Each key pinion in a lathe chuck is pushed outward by its bevel teeth, with about 0.65 kN at full key torque. This part holds it in while letting it turn, and must come out for service.

Measure from the floor of its seat in the iron body, a pocket 13 mm across and 4.5 mm deep. From there an M8 thread runs in 14.5 mm, and a 6 mm hole goes on to 37.5 mm. The pinion's axis crosses 23.5 mm in, and 18 mm to the side. Its head is 36 mm across, with a round groove of 3.1 mm radius centred on the hole, so the hole is half open to the groove. A flange later covers the pocket's mouth, and nothing may touch it. The surroundings are greasy and closed. We use 6,000 a year.

A screw with a plain shank does both jobs: the thread holds it, and the shank lies half in the pinion's groove as a cross pin. At 5.9 mm the shank passes through the M8 thread's core and fits the 6 mm hole, with 0.15 mm left to the groove. The iron backs it all along the groove, so the pinion could only shear it lengthwise, between groove and hole. Even if just the middle 5 mm of its length bears, that is 5 x 5.9 = 30 mm², and 0.65 kN shears it at only 22 MPa.

The shank ends 35 mm from the seat, 11.5 mm past the pinion's axis, so it is held in iron on both sides of the groove's deepest point. The thread stops at 12 mm, short of the end of the tapped length, and a relief under the head lets the head seat.

The head is 12 mm across and 4 mm high, with a driver slot, and lies 0.5 mm below the pocket's mouth. The flange over it keeps it from backing out. 42CrMo4 is turned from bar, slotted, tempered, and blackened against rust.

The model, in FreeCAD:

```python
"""Retaining screw."""

import FreeCAD as App
import Part
from FreeCAD import Vector

EDGE = 0.5  # small chamfers
RETAINER_M, RETAINER_THREAD_L, RETAINER_L = 8, 12, 35
RETAINER_PIN_D = 5.9
RETAINER_HEAD_D, RETAINER_HEAD_H, RETAINER_SLOT = 12, 4, (1.6, 2)
RETAINER_NECK = (6.2, 2.5)  # thread relief, diameter and width


def turned(outline):
    """The solid of an (r, z) outline about z."""
    points = [Vector(r, 0, z) for r, z in outline]
    profile = Part.Face(Part.makePolygon(points + points[:1]))
    return profile.revolve(Vector(0, 0, 0), Vector(0, 0, 1), 360)


r, pin, (neck_d, neck_w), head = RETAINER_M / 2, RETAINER_PIN_D / 2, RETAINER_NECK, RETAINER_HEAD_D / 2
screw = turned([
    (0, RETAINER_L), (pin - EDGE, RETAINER_L), (pin, RETAINER_L - EDGE), (pin, RETAINER_THREAD_L),
    (r, RETAINER_THREAD_L - r + pin), (r, neck_w), (neck_d / 2, neck_w), (neck_d / 2, 0), (head, 0),
    (head, EDGE - RETAINER_HEAD_H), (head - EDGE, -RETAINER_HEAD_H), (0, -RETAINER_HEAD_H)])

slot_w, slot_h = RETAINER_SLOT
slot = Part.makeBox(RETAINER_HEAD_D + 2, slot_w, slot_h, Vector(-head - 1, -slot_w / 2, -RETAINER_HEAD_H))

result = screw.cut(slot)
Part.show(result)
```
